- Closes the lower end of a sheet steel switch box and carries what hangs there. One per unit, 2,000 a year.
- Datum: x from the box's centreline, y back from the door's face, z up from this wall's outer face.
- Box: 1.52 mm steel, inner faces at x ±139.5 and y 178.5, open at the front from y 2. The joint is permanent. Conduit openings in its sides start at z 27.
- Guide rail outside, 2.28 mm thick: M4 screws at x ±71 and ±85, y 165. It passes on half the unit's weight, 102 / 2 = 51 N.
- Door hinge outside, 1.5 mm thick: M4 screws at x -96, 0 and 96, y 45. The door weighs about 1.5 kg.
- The door's earth lead needs an M4 stud at x 48, y 26.
- Load wires lie on the inside, so no screw points may stand there.
- Indoors, IP20.

Wires lie directly on this wall, and seven screws enter it from below. I therefore give it 5.4 mm holes for clinched M4 nuts. Screws 6 mm long then end within 1 mm of the nuts, where tapping screws would leave points among the wires. A 4 mm hole takes the clinched earth stud.

The wall is laser-cut from DC01 and bent up on three sides. It has the box's own thickness, 1.52 mm, so the spot welds join equal sheets. The flanges rise to 16 mm. That leaves about 13 mm of flat above the bend for the welds, and stays 11 mm below the lowest conduit opening.

The front edge stays flat and ends with the box's rim at y 2, under the door. The side and rear flanges stop short of each other at the corners, so they bend without meeting and need no corner weld. The wall is powder coated together with the box, with all eight holes masked 12 mm across on both faces. Powder there would keep the nuts and the stud from seating, and could insulate the door's earth.

The model, in FreeCAD:

```python
"""Load end wall."""

import FreeCAD as App
import Part
from FreeCAD import Vector

SHEET = 1.52
CLINCH = {4: (5.4, 7.9, 2), 5: (6.4, 8.7, 2)}  # self-clinching nuts: shank, body, height
WIDTH = 282
DEPTH = 180
RIM_Y = 2
WALL_X, WALL_Y = WIDTH / 2 - SHEET, DEPTH - SHEET  # inner faces
END_FLANGE = 16
HINGE_Y = 18
HINGE_SCREWS = [(x, HINGE_Y + 27) for x in (-96, 0, 96)]
FLOOR_BOND = (48, 26)
RAIL_SCREWS = [(x, 165) for x in (-85, -71, 71, 85)]


def fold(along, *corners):
    """Bent sheet: a closed outline extruded along a vector; a corner is (x, y, z), or (x, y, z, radius)."""
    points = [Vector(*c[:3]) for c in corners]
    sheet = Part.Face(Part.makePolygon(points + points[:1])).extrude(along)
    for x, y, z, radius in (c for c in corners if len(c) == 4):
        middle = Vector(x, y, z) + along * 0.5
        bend = [e for e in sheet.Edges if e.CenterOfMass.isEqual(middle, 1e-5)]
        sheet = sheet.makeFillet(radius, bend)
    return sheet


# floor of the wall with its two side flanges
x = WALL_X - SHEET
sides = fold(
    Vector(0, WALL_Y - 2 * SHEET - RIM_Y, 0),
    (-WALL_X, RIM_Y, END_FLANGE),
    (-WALL_X, RIM_Y, 0, 2 * SHEET),
    (WALL_X, RIM_Y, 0, 2 * SHEET),
    (WALL_X, RIM_Y, END_FLANGE),
    (x, RIM_Y, END_FLANGE),
    (x, RIM_Y, SHEET, SHEET),
    (-x, RIM_Y, SHEET, SHEET),
    (-x, RIM_Y, END_FLANGE),
)

# flange along the far edge
x, y = 4 - WALL_X, WALL_Y - SHEET / 2 - 9
end = fold(
    Vector(2 * (WALL_X - 4), 0, 0),
    (x, y, 0),
    (x, WALL_Y, 0, 2 * SHEET),
    (x, WALL_Y, END_FLANGE),
    (x, WALL_Y - SHEET, END_FLANGE),
    (x, WALL_Y - SHEET, SHEET, SHEET),
    (x, y, SHEET),
)

wall = sides.fuse(end).removeSplitter()

holes = [Part.makeCylinder(CLINCH[4][0] / 2, SHEET, Vector(x, y, 0)) for x, y in RAIL_SCREWS + HINGE_SCREWS]
holes.append(Part.makeCylinder(2, SHEET, Vector(*FLOOR_BOND, 0)))

result = wall.cut(holes)
Part.show(result)
```
